- This part reaches from a leg brace's upright round the outer front of the lower shank, and carries the anchor of a 25 mm strap.
- Datum: the centre of four metal bosses on the upright's carrier, 9 mm across, 8 mm ahead and behind, 11 mm above and below.
- It lies between that carrier and a metal shell. The bosses must press on the shell directly, and their height will be made to suit.
- Anchor: its underside is curved to 38 mm radius, and the curve starts 15 mm ahead of the datum. Two 3 mm rivets sit 13° round it, 5 mm above and below the middle. The strap folds round a bar at 40°.
- A foam pad is bonded to the inside.
- Load: 35 N of strap pull. It should give a little with the leg.
- Sweat; 30 needed a year.

The pull is small and the part should yield to the leg, so it is plastic: ABS sheet, 2 mm thick. Each rivet bears on it with 17.5 / (3 x 2) = 3 MPa.

The blank is cut flat with its holes and bent hot over a simple form, which needs no mould. A flat 31 mm long lies across the carrier, and a bend of 38 mm outside radius fits the anchor's underside. The bend runs on to 45°, past the strap's bar at 40°, so the fold rests on the flap and not on the leg.

Four 9.3 mm holes let the bosses through to the shell. The screws then clamp metal on metal, and the plastic can't creep and loosen them. The flap is 40 mm high, wider than the strap, with 4 mm corners.

The part in CadQuery (millimetres):

```python
"""Lower flap. X points forward, Y toward the leg and Z up, with z = 0 at the flap's middle.
The centre of the four bosses lies at x = 0, z = 1, and they meet the shell at y = -41."""

from math import cos, radians, sin
import cadquery as cq


def both_sides(*points):
    return [(side * x, y) for x, y in points for side in (1, -1)]


FLAP_T = 2
CUFF_FRONT = 15
FLAP_ROOT = 16
CUFF_BOLT_X = 8
CUFF_BOSS_D = 9
RIVET_D = 3
RIVET_Z = (-5, 5)

height = 101           # middle, from the ankle axis
bolts = (90, 112)      # from the ankle axis
shell_r = 41           # outside, at both rear corners
flap_r = 38            # outside
flap_h = 40
flap_drop = 1
flap_angle = 45
flap_corner = 4
tongue = (2, 33, 13)   # the anchor's foot: angle of its tip, width there, angle of its rivets


def on_bend(radius, angle):
    """The place on the bend at that radius, so many degrees after the flat."""
    a = radians(angle)
    return (CUFF_FRONT + radius * sin(a), flap_r - shell_r - FLAP_T - radius * cos(a))


inside_r = flap_r - FLAP_T

piece = (
    cq.Workplane("XY")
    .moveTo(-FLAP_ROOT, -shell_r - FLAP_T)
    .lineTo(*on_bend(flap_r, 0))
    .threePointArc(on_bend(flap_r, flap_angle / 2), on_bend(flap_r, flap_angle))
    .lineTo(*on_bend(inside_r, flap_angle))
    .threePointArc(on_bend(inside_r, flap_angle / 2), on_bend(inside_r, 0))
    .lineTo(-FLAP_ROOT, -shell_r)
    .close()
    .extrude(flap_h / 2, both=True)
)

# the corners' edges are the only ones as long as the sheet is thick
piece = piece.edges().filter(lambda e: abs(e.Length() - FLAP_T) < 1e-3).fillet(flap_corner)

boss_holes = (
    cq.Workplane("XZ", origin=(0, -shell_r + 1, 0))
    .pushPoints([(x, y - height + flap_drop) for x, y in both_sides(*[(CUFF_BOLT_X, y) for y in bolts])])
    .circle((CUFF_BOSS_D + 0.3) / 2)
    .extrude(FLAP_T + 2)
)

a = radians(tongue[2])
rivet_plane = cq.Plane(
    origin=(*on_bend(inside_r - 1, tongue[2]), 0),
    xDir=(cos(a), sin(a), 0),
    normal=(sin(a), -cos(a), 0),
)
rivet_holes = (
    cq.Workplane(rivet_plane)
    .pushPoints([(0, z + flap_drop) for z in RIVET_Z])
    .circle((RIVET_D + 0.2) / 2)
    .extrude(FLAP_T + 2)
)

result = piece.cut(boss_holes).cut(rivet_holes)
```
